- Job: the clear pressure wall of a refillable chromatography column. It also carries the end thrust.
- Datum: the end faces, 150 mm apart.
- A plug enters each end and stops on the end face, touching it out to 29 mm diameter. Its lip (25.25 mm) and two O-rings (25.8 mm free) seal on a 25 ± 0.02 mm bore. The outermost ring groove ends 3.1 mm inside the face.
- A slit collar, bore 32.5 mm, bears at 45° behind each end. Its seat reaches 35 mm diameter, 3 mm from the face. Two opposite lugs, 8 mm wide and 32.9 mm apart, must stop it turning.
- A padded clamp, 20 to 40 mm, grips the middle.
- Load: 10.3 bar inside and 506 N outward at each end, continuously; 13.5 bar and 663 N at proof.
- Packing height from 30 mm up, counted from 15 mm inside the lower end, must be readable to 10 mm.
- Water, buffers and ethanol, 4 to 40 °C.
- 2,000 a year.

The wall must be clear, inert and safe under steady tension, so I use borosilicate glass 3.3 and limit service tension to about 7 MPa. A 32 mm outside diameter gives a 3.5 mm wall and 4.3 MPa at the bore.

The collar needs a 45° shoulder, so each end is tooled hot into a 35.5 mm flange. Its root radius is 3.5 mm, because a sharp corner there would concentrate the 506 N. Two flats, 32.6 mm apart, sit between the lugs.

The mouth opens to 26.1 mm and tapers to the bore over 1.8 mm. The 25.8 mm rings therefore enter freely, and the taper ends before their seats.

After annealing, the ends are ground and the bore is honed and polished to ± 0.02 mm for the seals.

Nine enamel marks, 10 mm apart, fill round-bottomed hollows 0.08 mm deep, which raise the axial stress of 506 / 313 = 1.6 MPa to an estimated 2.6 MPa.

The part in CadQuery (millimetres):

```python
"""Tube, upright, with its middle at the origin: the end faces lie at z = -75 and 75."""

import cadquery as cq

BORE, TUBE_D, TUBE_L = 25, 32, 150
BED = 120
LEAD_IN, LEAD_IN_L = 0.55, 1.8  # guides the lip and the O-rings into the bore
FLANGE_D, FLANGE_L, FLANGE_R = 35.5, 4.5, 1  # tooled hot; its 45 degree back takes the end thrust
ROOT_R = (TUBE_D - BORE) / 2
KEY_AF = 32.6  # two flats on each flange key the collar
TICKS, HEAVY_EVERY = range(30, 111, 10), 50  # packing heights above the lower frit, the filter 15 mm inside the lower end
TICK, HEAVY_TICK = (4, 0.8), (5.5, 1.4)  # length, width
TICK_DEPTH = 0.08
FRIT_AT = BED / 2
UP, DOWN = 1, -1
SHOULDER_Z, FLANGE_H = TUBE_L / 2 - FLANGE_L, (FLANGE_D - TUBE_D) / 2
FLANGE = [(TUBE_D / 2, SHOULDER_Z), (FLANGE_D / 2, SHOULDER_Z + FLANGE_H), (FLANGE_D / 2, TUBE_L / 2)]
FLANGE_RADII = (ROOT_R, FLANGE_R, FLANGE_R)
MOUTH = [(BORE / 2 + LEAD_IN, TUBE_L / 2), (BORE / 2, TUBE_L / 2 - LEAD_IN_L)]
TICK_MARKS = [(height - FRIT_AT, TICK if height % HEAVY_EVERY else HEAVY_TICK) for height in TICKS]


def tube_wall():
    """The section through the glass, as (radius, z)."""
    end = FLANGE + MOUTH
    wall = cq.Sketch().polygon([*end, *[(r, -z) for r, z in reversed(end)], end[0]])
    for (r, z), radius in zip(FLANGE, FLANGE_RADII):
        for side in (UP, DOWN):
            corner = cq.selectors.NearestToPointSelector((r, side * z, 0))
            wall = wall.reset().vertices(corner).fillet(radius)
    return wall.reset()


wall = tube_wall()
tube = (
    cq.Workplane("XZ")
    .placeSketch(wall)
    .revolve(360, (0, 0, 0), (0, 1, 0))
    .intersect(cq.Workplane("XY").box(2 * FLANGE_D, KEY_AF, 2 * TUBE_L))
)

# Ticks: round in section, and running out at both ends
for z, (length, width) in TICK_MARKS:
    radius, path = width**2 / (8 * TICK_DEPTH), 1 / (2 / TUBE_D - 8 * TICK_DEPTH / length**2)
    centre = cq.Vector(0, path - TUBE_D / 2 + TICK_DEPTH, z)
    tick = cq.Solid.makeTorus(path + radius, radius, centre, cq.Vector(0, 0, 1))
    tube = tube.cut(cq.Workplane(obj=tick))

result = tube
```
